In a robot joint's brake, a loose star wheel is squeezed between two friction linings, and this piece carries that stack on the motor shaft. Heights are from the top of the housing's rear wall. The shaft is ground to 25.01 mm up to 3.3 mm height, then threaded M25 x 1.5. The ball bearing's inner ring, 28.8 mm across, ends at -3, and the wall's bore round the shaft is 33 mm. The stack is: lining 42 x 30.3 x 1, star 2 thick, a second such lining, and a 1 mm pressure plate that must turn with the shaft. On it sits a disc spring of 30.5 mm bore, which needs exactly 1.0 mm of height under the shaft nut to give up to 340 N. The brake slips at 4.3 N m. Three are made a year.

The spring's force depends on its height, so I don't leave that to whoever tightens the nut. The hub ends at 7.5 mm, exactly 1.0 above the pressure plate, and the nut is drawn hard against it.

The piece is turned from C45 bar and blackened. Its bore is 24.98 mm, a 0.03 mm press on the ground seat. A narrow foot, 28.4 mm across, bears on the bearing's inner ring alone, and the 32 mm neck clears the wall's bore by 0.5 mm. The 42 mm flange backs the first lining and runs 0.3 mm above the wall.

Two flats, 28.4 mm apart on the 30 mm hub, drive the pressure plate, which takes half the slip torque, 2.15 N m. They start at 5.0 mm height, above the star, so the star still runs on a full round.

The part in CadQuery (millimetres):

```python
"""Large brake collar. The star's seat, pressed on behind the rear bearing; the flats drive the pressure plate. z = 0 is the top of the housing's rear wall."""

import cadquery as cq

PRESS = 0.015  # a side, of the brake collar on its ground seat
BEARING_FIT = 0.005  # a side: k5 on shafts, M6 in housings
COLLAR_FLANGE, LINING, PRESSURE_PLATE = (0.3, 1.5), 1, 1
STAR = (COLLAR_FLANGE[1] + LINING, 2.0)  # level, thick
PLATE_TOP = sum(STAR) + LINING + PRESSURE_PLATE
FLATS_FOOT = sum(STAR) + LINING / 2

hub, flange, flats = 15, 21, 28.4
bore = 25 / 2 + BEARING_FIT - PRESS
foot = 7 - 10
sleeve = 28.8 / 2 - 0.2
neck = 33 / 2 - 0.5
hub_top = PLATE_TOP + 1.0

collar = (
    cq.Workplane("XZ")
    .polyline([
        (bore, foot),
        (sleeve, foot),
        (sleeve, foot + 1),
        (neck, foot + 1),
        (neck, COLLAR_FLANGE[0]),
        (flange, COLLAR_FLANGE[0]),
        (flange, COLLAR_FLANGE[1]),
        (hub, COLLAR_FLANGE[1]),
        (hub, hub_top),
        (bore, hub_top),
    ])
    .close()
    .revolve(360, (0, 0), (0, 1))
    .faces("<Z").edges(cq.selectors.RadiusNthSelector(0)).chamfer(0.3)
    .faces(">Z").edges().chamfer(0.2)
)

flat_cuts = (
    cq.Workplane("XY", origin=(0, 0, FLATS_FOOT))
    .pushPoints([(side * (flats + hub) / 2, 0) for side in (-1, 1)])
    .box(hub, 2 * hub, hub, centered=(True, True, False))
)

result = collar.cut(flat_cuts)
```
